- Stiff core of a rubber gripping pad, which is moulded round it. It fixes the pad to a metal fingertip so that users can change it.
- Fingertip: a tongue 14.4 wide and 8.4 thick, with a round end. Datum: centre of its gripping face at the tip; y back from the tip, x into the thickness.
- Grooves in both edges: 3 wide, 2 deep, x 2.7 to 5.7, open at the tip and 26 long, of which the last 1.5 is a round end.
- Two M5 set screws in the tongue, at y 7.2 and 19.2, push out through the gripping face against the core.
- Rubber: its gripping face lies 5 mm in front of the tongue, and its sides 5 mm outside the tongue's edges.
- Loads: 200 N onto the face, 100 N sideways.
- 2,000 a year; indoors.

The core has to slide on from the tip and then lock without play. A C-shaped channel does this. Its lips run in the tongue's grooves, and the set screws push its web away from the face until the lips bite on the grooves' walls.

The section is the same all along, so the part is sawn from extruded 6061-T6 channel and tumbled; it needs no machining.

The channel has 3.1 mm between web and lips for 2.7 mm of tongue, and 15 mm between its side walls for 14.4 mm. Such sizes vary by about 0.25 to 0.3 mm in an extrusion, so with a closer 2.8 and 14.6 mm some cores would not slide on. The screws take up the room. The pad's designer is asked for the same room round the tongue, 0.4 mm in front and 0.3 mm at each edge, so that no rubber lines the channel under the screws' points.

The web takes the screws' points and is 2.5 mm thick, which leaves 2.1 mm of rubber in front of it. The side walls are 1.5 mm. The lips are 2.6 mm thick, which leaves them 0.4 mm of room in the 3 mm grooves, and reach 1.7 mm into them.

The screws can load the core far more than the grip does. The lips hold it about 6.35 mm to each side of the screws, so at 800 N a screw the web bears 800 × 6.35 / (21 × 2.5² / 6) = 232 MPa, and 6061-T6 yields at 240. An M5 set screw gives 800 N at 0.6 to 0.8 N m, and a hand on the key easily gives 2 N m, which would bend the web. The screws are therefore tightened to 0.4 N m with a torque key, and the instructions for changing pads must say so. That still gives 400 N or more each, and with a friction of 0.15 at the lips and the points it holds 0.15 × 2 × 800 = 240 N against the 100 N sideways.

The piece is 21 mm long, from 3.4 to 24.4 mm behind the tip. That covers both screws and ends 0.1 mm before the grooves begin to narrow, 24.5 mm from the tip.

The part in build123d (millimetres):

```python
"""Pad insert. The origin lies 6.2 mm behind the tongue's gripping face and 38 mm back from its tip; x runs into the thickness, y toward the tip."""

from build123d import *

EYE_R = 6.2
TONGUE_W = 14.4
TONGUE_T = 8.4
TONGUE_GROOVE_W = 3
TONGUE_GROOVE_DEPTH = 2
INSERT_Y0, INSERT_Y1, INSERT_WEB, INSERT_WALL = 13.6, 34.6, 2.5, 1.5


def insert_section():
    """Corners (x, z) of the channel that slides into the tongue's grooves."""
    web, lip = -EYE_R - 0.4, (TONGUE_T - TONGUE_GROOVE_W) / 2 - EYE_R  # the room round the tongue allows for an extrusion's variation
    side, tip = TONGUE_W / 2 + 0.3, TONGUE_W / 2 - TONGUE_GROOVE_DEPTH + 0.3
    half = [(web - INSERT_WEB, side + INSERT_WALL), (lip + 2.6, side + INSERT_WALL), (lip + 2.6, tip), (lip, tip), (lip, side), (web, side)]
    return half + [(x, -z) for x, z in reversed(half)]


with BuildPart() as core:
    with BuildSketch(Plane.XZ.offset(-INSERT_Y0)):
        Polygon(*insert_section(), align=None)
    extrude(amount=INSERT_Y1 - INSERT_Y0, dir=(0, 1, 0))

result = core.part
```
